- Upright that holds one edge of a fan module's plate to a cabinet's side wall, and stops air from slipping past that edge.
- Datum: x from the wall toward the middle of the cabinet, y from the plate's back face away from the inlet, z from the plate's mid-height; mm.
- Plate: edge at x 26.5, 516 high. Three M5 screws at x 38.5, z 0 and ±220, drawn from the plate's side into press nuts (hole 6.4).
- Behind the plate, the foot of the motor's bridge begins at x 56.5.
- Outdoors, the upturned side of the cabinet's base reaches up the wall to 248 below the plate's mid-height.
- Cross sheets lie 4 beyond the plate's ends. Foam on the plate fills that slot, but only as far as the plate's edge. Outdoors these sheets stop up to 25.5 short of the wall, and the wall's lip stands on the inlet side, 16.8 from the post's leg.
- Load: a module of at most 20 kg, its centre at most 120 behind the plate, on two posts: 98 N each. Unbalance shakes it at up to 22.5 Hz.
- Used on left and right walls, in cabinet air and in damp outdoor air.
- Two modules a unit, 2,000 units a year: 8,000 posts.

An angle is enough: one leg for the plate, one foot for the wall. It is laser cut and folded from 1.5 mm galvanised steel, spot welded by its 22 wide foot and powder coated with the shell.

The leg reaches 51.5 from the wall. It bridges the 26.5 gap beside the plate, laps the plate by 25 and stops 5 short of the bridge's foot.

The foot is 490 long and clears the base's side by 3. A leg no longer than that would be 26 shorter than the plate. At each end it would leave a gap of 13 x 26.5 open beside the plate, with 4 more beyond the plate's end, and let air past. So the leg runs on to 3 short of the plate's ends, and a flap there, level with the plate's end, turns 15 toward the inlet. Outdoors, where the cross sheets don't reach the wall, the flap shuts the space between leg and lip. It begins 3 from the wall, clear of the foot's fold, and stops 3 short of the plate's edge, so that the module can pass.

The wall goes on sideways with its posts welded to it, and outdoors the lower end of the leg would strike the base's side. The base's designer is asked to lower that side by 13 on both walls, from its outdoor end to 3 behind the leg, which is 19 long. The flap then clears it by 3 as well.

After coating, the sealant of the shell's seams also fills the 3 at the wall, the 1.8 between flap and lip outdoors, and the 4 between flap and cross sheet indoors. Only a slit 3 wide stays open at each end, between the flap and the plate's edge. It is at most 3 x (16.8 + 3) = 59 mm², where the shorter leg would leave 13 x 26.5 = 345 mm² beside the plate alone.

The module's overhang loads the post at each outer screw with 98 x 120 / 440 = 27 N. The fold at the foot is 490 long, so 25 of it lies beyond each of them. Taking only the 50 wide strip round a screw, bending at the foot is 27 x 37 / (50 x 1.5² / 6) = 53 MPa, which mild steel sheet bears easily.

The three 6.4 holes are even about the middle, and both ends are alike. Turned end for end, the same piece therefore fits the opposite wall, and one part number covers all four places.

The part in CadQuery (millimetres):

```python
"""Fan post. Here x runs from the middle of the cabinet toward the wall, so distances from the wall are negative."""

import cadquery as cq

T = 1.5
T_HEAVY = 2
TAB = 22  # spot-weld flange
CLINCH_HOLE = {3: 4.2, 4: 5.4, 5: 6.4}
WIDTH = 800
X_SHELL = WIDTH / 2 - T_HEAVY
X_IN = X_SHELL - T
FAN_SCREW_X = 358
FAN_SCREW_LEVELS = (-220, 0, 220)
FAN_POST_L, X_FAN_POST = 490, FAN_SCREW_X - 13  # the foot's length; the leg's edge
FAN_PLATE_H = 516
FLAP_REACH, FLAP_DEPTH = 23.5, 15  # from the wall; toward the inlet

length = FAN_POST_L
x_edge = X_FAN_POST
x_screw = FAN_SCREW_X
levels = FAN_SCREW_LEVELS
size = 5

# Folded section, with inner bend radius T and outer bend radius 2 * T
angle = (
    cq.Workplane("XY")
    .moveTo(x_edge - X_IN, 0)
    .lineTo(-2 * T, 0)
    .tangentArcPoint((0, 2 * T), relative=False)
    .lineTo(0, TAB)
    .lineTo(-T, TAB)
    .lineTo(-T, 2 * T)
    .tangentArcPoint((-2 * T, T), relative=False)
    .lineTo(x_edge - X_IN, T)
    .close()
    .extrude(length / 2, both=True)
)

holes = (
    cq.Workplane("XZ", origin=(0, T, 0))
    .pushPoints([(x_screw - X_IN, z) for z in levels])
    .circle(CLINCH_HOLE[size] / 2)
    .extrude(T)
)

# The leg runs on past the foot, clear of its fold, and ends where the flaps' folds begin
leg = (
    cq.Workplane("XZ", origin=(0, T, 0))
    .center((x_edge - X_IN - 2 * T) / 2, 0)
    .rect(X_IN - x_edge - 2 * T, FAN_PLATE_H - 4 * T)
    .extrude(T)
)

# Section through the leg and the flap at each of its ends, level with the plate's ends
end = FAN_PLATE_H / 2
flaps = (
    cq.Workplane("YZ", origin=(-FLAP_REACH, 0, 0))
    .moveTo(-FLAP_DEPTH, -end)
    .lineTo(-T, -end)
    .tangentArcPoint((T, 2 * T - end), relative=False)
    .lineTo(T, end - 2 * T)
    .tangentArcPoint((-T, end), relative=False)
    .lineTo(-FLAP_DEPTH, end)
    .lineTo(-FLAP_DEPTH, end - T)
    .lineTo(-T, end - T)
    .tangentArcPoint((0, end - 2 * T), relative=False)
    .lineTo(0, 2 * T - end)
    .tangentArcPoint((-T, T - end), relative=False)
    .lineTo(-FLAP_DEPTH, T - end)
    .close()
    .extrude(FLAP_REACH - 2 * T)
)

result = angle.union(leg).union(flaps).cut(holes)
```
